Inside a pump cylinder, one spring has two jobs: it shuts the inlet valve and keeps the plunger's packing pressed together. A part is wanted between spring and packing that also limits the valve's opening. Zero is the packing's front face, and forward is toward the valve.

- Cylinder bore 22 mm. The packing's 17 mm pocket ends at 2 mm.
- The packing may wear by 1 mm, and the part must follow it.
- Plunger 11 mm; its tip moves between 5.5 and 35.5 mm.
- Spring: 21 mm outside, 1.4 mm wire, 21 mm long when free and 16 mm as fitted, where it gives 5 N. It rests on the valve's rear face at 39.5 mm.
- The valve must stop after opening 1.5 mm when the packing is new.
- Water fills the bore and swings up to 689 bar, 1,500 times a minute, at up to 60 °C. Water left in the bore costs delivery, because it compresses.
- 4,500 a year.

Pressure acts on this part from all sides, so it carries only the spring and the valve's light knocks. Acetal is enough, turned complete in one chucking.

A 16.8 mm tip, 3 mm long, enters the pocket and presses on the packing. Forward of it the body widens to 21.8 mm, which leaves 1 mm to the pocket's rim for wear. The spring sits on the body's front, at 23.5 mm. A 17.5 mm sleeve runs on inside the coil to 38 mm, where it stops the valve after 1.5 mm. A 12 mm hole lets the plunger through.

I keep the body thick on purpose: the part fills about 7.5 cm³ that would otherwise hold water. But acetal itself gives about two thirds as much as water: at 689 bar the part shrinks by some 0.15 cm³, where water in its place would shrink by 0.22 cm³. Of the 2.85 cm³ that the plunger displaces in a stroke, the filling thus saves only about 2%, and a metal part would deliver about 5% more than this one. I stay with acetal all the same: the valve can be turned round to seal on its rear face, and a metal sleeve, struck 1,500 times a minute, could mark that face.

As the packing wears, the part moves back with it. The valve's lift can then grow to 2.5 mm and the spring loses about 1 N.

The part in FreeCAD (millimetres):

```python
"""Spring retainer. The inlet spring presses its rear end onto the packing; its front end stops the valve."""

import FreeCAD as App
import Part
from FreeCAD import Vector

EDGE = 0.5
SLIP = 0.1
CASE_FRONT = 192
PLUNGER_WAY = 12
BLOCK_L = 81
GAP = 60
BLOCK_FRONT = CASE_FRONT + BLOCK_L
MANIFOLD_X = BLOCK_FRONT + GAP
BORE_D = 22
CYLINDER_SINK = 5.5
SUPPORT_T = 10
SUPPORT_L = 32
PACKING_D, PACKING_Z, PACKING_L, TAKE_UP = 17, 18, 12, 1  # the spring retainer follows the packing that far as it wears
FOLLOWER_L = SUPPORT_L - PACKING_Z - PACKING_L + TAKE_UP
SLEEVE_D = 17.5
SPRING_L = 16
VALVE_T = 4.5
VALVE_LIFT = 1.5
SEAT_PAD = 7
CYLINDER_X, SEAT_X = BLOCK_FRONT - CYLINDER_SINK, MANIFOLD_X + CYLINDER_SINK
PACKING_X = CYLINDER_X - SUPPORT_T + PACKING_Z
SLEEVE_X, SPRING_X = PACKING_X + PACKING_L, SEAT_X - SEAT_PAD - VALVE_T - SPRING_L
SLEEVE_FLANGE = SPRING_X - SLEEVE_X
SLEEVE_L = SLEEVE_FLANGE + SPRING_L - VALVE_LIFT

follower = Part.makeCylinder(PACKING_D / 2 - SLIP, FOLLOWER_L)
flange = Part.makeCylinder(BORE_D / 2 - SLIP, SLEEVE_FLANGE - FOLLOWER_L, Vector(0, 0, FOLLOWER_L))
sleeve = Part.makeCylinder(SLEEVE_D / 2, SLEEVE_L - SLEEVE_FLANGE, Vector(0, 0, SLEEVE_FLANGE))
front_edges = [e for e in sleeve.Edges if e.CenterOfMass.z > SLEEVE_L - EDGE]
sleeve = sleeve.makeChamfer(EDGE, front_edges)
bore = Part.makeCylinder(PLUNGER_WAY / 2, SLEEVE_L + 2, Vector(0, 0, -1))

result = follower.multiFuse([flange, sleeve]).cut(bore).removeSplitter()
Part.show(result)
```
